- Closes the front and left side of a clean-air cabinet, 1440 x 590 mm in plan. A second shell closes rear and right.
- Datum: the cabinet's middle, at the stand's top. The roof is flush at 1120 mm.
- The second shell's right wall has its inner face at x = 718.8 mm. At the left rear, its 20 mm lap comes inside this part.
- Users reach in over a worktop at 125 mm, between chamber walls at x ±670 mm. Spills must run off outward. A ceiling tray 1325 mm long also goes in here.
- Behind the front slides a pane 1423 mm wide; shut, its top is at 689.5 mm.
- A control panel, 246 x 75 mm, is centred at x = 492, height 1030 mm. Its board, 204 x 62 mm, and two 6.2 mm posts, 114 mm to either side, pass through the front.
- Wiped with 70% ethanol.
- Yearly need: 400, too few to pay back press dies of this size.

A closed box cannot be folded in one piece and taken off a press brake, so the case is split at two opposite corners. This half is an L of front and left wall, with a 20 mm lap turned back at the right for welding inside the other half. Two bends make it from one blank of about 2044 x 1120 mm.

DC01 folds and spot-welds well, and powder coat protects it from wiping. The sheet is 1.21 mm thick.

The window is 1340 x 550 mm. Its sides line up with the chamber walls, which lets the 1325 mm tray through with 7.5 mm at each end. Its sill is level with the worktop, so no rim holds a spill. Its top is at 675 mm, and the shut pane overlaps it by 14.5 mm.

The panel's cut-out is 207 x 65 mm, 1.5 mm clear round the board, with two 7 mm holes for the posts. The panel hides all three openings.

CAD program (OpenSCAD, mm):

```openscad
// Front shell.

$fn = 96;

W = 1440;
D = 590;
H = 1885;
T = 1.21;  // stock sheet: 18 gauge
BEND_R = 1.5;  // inside radius
STAND_H = 765;
CHAMBER_X = 670;
WORK_Z = 890;
WINDOW_TOP = 1440;
IN_Y = D / 2 - T;
LAP = 20;
PANEL_X = 492;
PANEL_Z = 1795;
CONTROL_BOARD = [204, 62];
PANEL_POSTS = [[-114, 0], [114, 0]];

y = (D - T) / 2;  // centre line of the face's sheet


module rounded_rectangle(size, r) {
    offset(r = r)
        square([size[0] - 2 * r, size[1] - 2 * r], center = true);
}

// Cuts an XZ outline through the face.
module cut_face(x, z) {
    translate([x, -y, z])
        rotate([90, 0, 0])
            linear_extrude(height = 2 * T, center = true)
                children();
}

// Face, side wall and lap, seen from above.
module folded() {
    difference() {
        translate([-W / 2, -D / 2])
            offset(r = BEND_R + T) offset(delta = -BEND_R - T)
                square([W - T, D + 20]);
        translate([T - W / 2, T - D / 2])
            offset(r = BEND_R) offset(delta = -BEND_R)
                square([W - 3 * T, D + 40]);
        // end of the side wall
        translate([-W, IN_Y])
            square([W, D]);
        // end of the lap
        translate([0, LAP - y])
            square([W, 2 * D]);
    }
}

// One face with its window, one side wall, and a lap that lies inside the other half.
module shell_half() {
    difference() {
        linear_extrude(height = H - STAND_H)
            folded();
        cut_face(0, (WORK_Z + WINDOW_TOP) / 2 - STAND_H)
            rounded_rectangle([2 * CHAMBER_X, WINDOW_TOP - WORK_Z], 1);
    }
}

difference() {
    shell_half();
    cut_face(PANEL_X, PANEL_Z - STAND_H) {
        rounded_rectangle([CONTROL_BOARD[0] + 3, CONTROL_BOARD[1] + 3], 2);
        for (p = PANEL_POSTS)
            translate(p)
                circle(r = 3.5);
    }
}
```
